- Keeps a circuit board's underside from touching the coil heads of a motor. 10,000 a year.
- Datum: the motor's axis, with heights measured down from the board's underside.
- Board: a curved strip, radius 17.8 to 34.8, spanning 140°. Its outer edge is notched in to radius 33.4 at three places.
- Sensor legs pass the notches at radius 34.75.
- Two support posts meet the board at its inner edge and reach out to radius 20.5. Others meet it beyond radius 34.
- Coil heads slope up toward the outside. They are 0.7 mm from the board at radius 33, and 0.6 mm at radius 33.9, where they end.
- The coils carry up to 24 V and may reach 150 °C.
- Nothing moves; there is slight vibration.

Only 0.6 mm separates copper and board at the tightest place, so the insulation has to be a thin sheet. Silicone 0.5 mm thick leaves room for 0.1 mm of air even there, bears 150 °C, and gives way if a coil stands a little proud. A polyester film would be thinner, but 150 °C is more than it bears for long.

A flat outline with no holes suits a steel-rule die, which is cheap to make. The strip runs from radius 20.8 to 33.8. That clears the posts by 0.3 mm inside and by at least 0.2 mm outside. It spans 136°, 2° short of the board at each end, so a slightly crooked placing does not overhang. The corners are rounded to 1.5 mm, because sharp ones lift first from the adhesive.

The coil heads' outer ends, which stand highest, set the outer radius. A strip that stayed behind the notches, at radius 33, would stop 0.9 mm short of them, and a turn that rises 0.6 mm there would touch the bare board. At 33.8 only 0.1 mm is left uncovered, which is narrower than a wire. The strip juts 0.4 mm into the notches, but clears the sensor legs by 0.7 mm.

The model, in CadQuery:

```python
"""Insulating pad."""

import math

import cadquery as cq

PAD_RI, PAD_RO, PAD_SPAN, PAD_T = 20.8, 33.8, 136, 0.5  # reaches out over the coil heads' highest part


def sector(inner, outer, span):
    """A piece of a ring, centred on +x."""
    c, s = math.cos(math.radians(span / 2)), math.sin(math.radians(span / 2))
    return (
        cq.Workplane("XY")
        .moveTo(inner * c, -inner * s)
        .threePointArc((inner, 0), (inner * c, inner * s))
        .lineTo(outer * c, outer * s)
        .threePointArc((outer, 0), (outer * c, -outer * s))
        .close()
    )


pad = sector(PAD_RI, PAD_RO, PAD_SPAN).extrude(PAD_T).edges("|Z").fillet(1.5)

result = pad
```
